- What it does: gives the customer a blank field for its own marking on the side of a micro servo, and shows whether the case has been opened.
- Where it goes: a flat plastic flank 22.8 mm long and 18.5 mm high. Measured from the base, the case has seams at 3.6 and 13.0 mm. The lowest 0.4 mm is rounded.
- What it must pass: the servo drops into a chassis opening 12.4 mm wide, and the body alone is 12.16 mm.
- It is handled with greasy fingers and rubs on the chassis during fitting.
- It must peel off for service.
- 200,000 a year.

The opening leaves 0.24 mm beside the body, so the label has to be thin. I take self-adhesive polyester film 0.1 mm thick, of the tamper-evident kind. Plain film would peel off whole and could be stuck back without a trace. In this one a pattern appears on peeling and stays, so each service ends with a new label. Paper would soak up grease and tear when peeled.

To show an opened case it must bridge both seams, which are 9.4 mm apart. At 11.4 mm high it has 2 mm of overlap to share between them and can still stay off the rounded lower edge. The length of 16.6 mm gives a good marking field and keeps clear of the body's ends.

The corners have a 0.6 mm radius, since a sharp corner is the first to lift when the servo slides into the chassis. The outline is a plain rounded rectangle, die cut from the roll and left unprinted.

CAD program (CadQuery, mm):

```python
"""Side label."""

import cadquery as cq

label_t, label_r = 0.1, 0.6
side_label_l = 16.6
side_label_h = 11.4

result = (
    cq.Workplane("XY")
    .rect(side_label_l, side_label_h)
    .extrude(label_t)
    .edges("|Z")
    .fillet(label_r)
)
```
